Design the front half of a generator's muffler. A dividing plate and a rear half meet it at the seam.

Datum: the seam plane, z = 0, with z forward, x right and y up. The rear half's flange reaches from x = -81.5 to 119.5 and from y = -83.5 to 132.5. Its upper right corner is cut away beyond a line from about (119, 2) to (87, 42) and straight up from there.

A 40 mm tail pipe leaves forward at (0, 72) and must be sealed where it passes. The front face also carries four 12 mm posts at (±47, ±59) for a guard, which with its bolts needs 17 mm in front of the face. All of it must stay behind z = 110.

We want at least 2 L in this half. The gas is at 0.1 bar and the metal at 300 °C. Quantity: 3,000 a year.

A box folded from sheet would need a gas-tight weld up every corner. A drawn pan has only the seam, and at 3,000 a year the press tools can be justified.

The pan is 1.2 mm DC01. Its walls stand 10 mm inside the shared outline, which leaves a flange about 9.5 mm wide to weld through the dividing plate to the rear half. It is 80 mm deep and holds about 2.4 L; with the guard it ends near z = 97. That is deep for corners of 25 mm radius, so it is drawn in two steps, with 1 degree of slope and a 6 mm radius round the face.

The flat face bears the pressure. Taken as a clamped plate, it sees 0.33 × 0.01 × 178² / 1.2² = 73 MPa, about half the sheet's cold yield.

The pipe's hole is pierced after drawing, at 40.2 mm, close enough to weld all round. Heat-resistant paint goes on after welding.

CAD program (CadQuery, mm):

```python
"""Muffler front."""

from math import radians, tan
import cadquery as cq

SHEET = 1.2
SHIELD_PLAN = [(-82, 133), (-82, -84), (120, -84), (120, 2), (87, 42), (87, 133)]
OUTLET_V = 72
TAIL_D = 40
MUFFLER_H = 80


def rounded(points, radius, grow):
    """A polygon, grown or shrunk, with round corners."""
    wire = cq.Workplane("XY").polyline(points).close().offset2D(grow, "intersection").val()
    return wire.fillet2D(radius, wire.Vertices())


def dome(plan, z0, z1, draft, nose):
    """A drafted block from a plan at z0 to a rounded edge at z1."""
    return (
        cq.Workplane("XY")
        .add(plan)
        .toPending()
        .extrude(z1 - z0, taper=draft)
        .faces(">Z")
        .edges()
        .fillet(nose)
        .translate((0, 0, z0))
    )


def drawn(corners, radius, rim, depth, draft, nose, root, t, under):
    """All that lies below a drawn pan's outside (under = 0) or inside (under = t)."""
    shrink, z = under * tan(radians(45 - draft / 2)), t - under
    plan = rounded(corners[0], radius, corners[1])
    if under:
        plan = plan.offset2D(-shrink)[0]
    base = cq.Workplane("XY").add(rim).toPending().extrude(-10).translate((0, 0, z))
    body = base.union(dome(plan, z, depth - under, draft, nose - under))
    flange = body.faces("|Z").faces(">Z[1]").val()
    return body.newObject(flange.innerWires()[0].Edges()).fillet(root + under)


def muffler_rim():
    return rounded(SHIELD_PLAN, 30, -0.5)


def muffler_form(under):
    return drawn((SHIELD_PLAN, -10), 25, muffler_rim(), MUFFLER_H, 1, 6, 4, SHEET, under)


outlet = (
    cq.Workplane("XY", origin=(0, OUTLET_V, 0))
    .circle(TAIL_D / 2 + 0.1)
    .extrude(90)
)

result = muffler_form(0).cut(muffler_form(SHEET)).cut(outlet)
```
